- End plate by which a strut of a pallet turntable is screwed to an upright on site.
- Datum: the middle of the upright's vertical screw pad, 140 wide and 80 high.
- The pad has two M12 threads, 50 to each side of the middle. Their washers are 30 across.
- The strut, a square tube of 50, is welded to the plate's other side at the middle, and slopes down at 31°.
- It pulls with 5.5 kN: 4.7 kN away from the pad and 2.8 kN down.
- The welded frames can be up to 4 mm out of place in any direction.
- Hands touch the edges during erection.
- 800 a year.

A flat piece with two holes is laser-cut from S355, then tumbled, which breaks the edges for the fitter's hands.

- **Holes:** 20 across for M12 screws, so each screw has 4 mm of play all round. The washers bridge the gap, and clamping friction holds the downward load.
- **Outline:** 140 × 80, the same as the pad, with corners of 8. The washers' edges lie 10 clear of the strut, and still about 6 with the frames 4 out, which leaves room for its weld.
- **Thickness:** each screw holds 2.35 kN, 25 mm from the strut's side. That bends the plate with 59 N m; at 80 × 8 the stress is 69 MPa.

The model, in build123d:

```python
"""Strut plate."""

import math
from types import SimpleNamespace as Sizes
from build123d import *

SITE = Sizes(hole=20, gap=6)  # the welded frames stray: each M12 screw has 4 of play all round under a thick washer; gap is not used here
STRUT_JOINT = Sizes(wide=140, high=80, pad=12, plate=8, screws=100)
CENTRE = [(0, 0)]


def corners(w, h, x=0, y=0):
    return [(x + a * w / 2, y + b * h / 2) for a, b in ((1, 1), (-1, 1), (-1, -1), (1, -1))]


def spots(plane, points):
    return [plane.location * Pos(x, y) for x, y in points]


def hull(*circles):
    """The outline round circles (x, y, r), given anticlockwise; one with a negative r presses it in from outside."""
    normals = []
    for (x0, y0, r0), (x1, y1, r1) in zip(circles, circles[1:] + circles[:1]):
        normals.append(math.degrees(math.atan2(y1 - y0, x1 - x0) - math.acos((r0 - r1) / math.hypot(x1 - x0, y1 - y0))))
    with BuildSketch() as sketch:
        with BuildLine():
            arcs = [CenterArc((x, y), r, a, (b - a) % 360) if r > 0 else CenterArc((x, y), -r, a + 180, -((a - b) % 360)) for (x, y, r), a, b in zip(circles, normals[-1:] + normals, normals)]
            for a, b in zip(arcs, arcs[1:] + arcs[:1]):
                Line(a @ 1, b @ 0)
        make_face()
    return sketch.sketch


def rounded_box(w, h, r, x=0, y=0):
    return hull(*[(a, b, r) for a, b in corners(w - 2 * r, h - 2 * r, x, y)])


def spun(points, plane=Plane.XY):
    """The solid that the section (r, z) gives round the plane's normal."""
    return Solid.revolve(Face(Wire.make_polygon([(r, 0, z) for r, z in points])), 360, Axis.Z).moved(plane.location)


def disc(d, z0, z1, bore=0, plane=Plane.XY, at=CENTRE, mode=Mode.ADD):
    one = spun([(bore / 2, z0), (d / 2, z0), (d / 2, z1), (bore / 2, z1)])
    add([one.moved(place) for place in spots(plane, at)], mode=mode)


STRUT_SCREWS = corners(STRUT_JOINT.screws, 0)[:2]

with BuildPart() as plate:
    extrude(rounded_box(STRUT_JOINT.wide, STRUT_JOINT.high, 8), STRUT_JOINT.plate)
    disc(SITE.hole, 0, STRUT_JOINT.plate, at=STRUT_SCREWS, mode=Mode.SUBTRACT)

result = plate.part
```
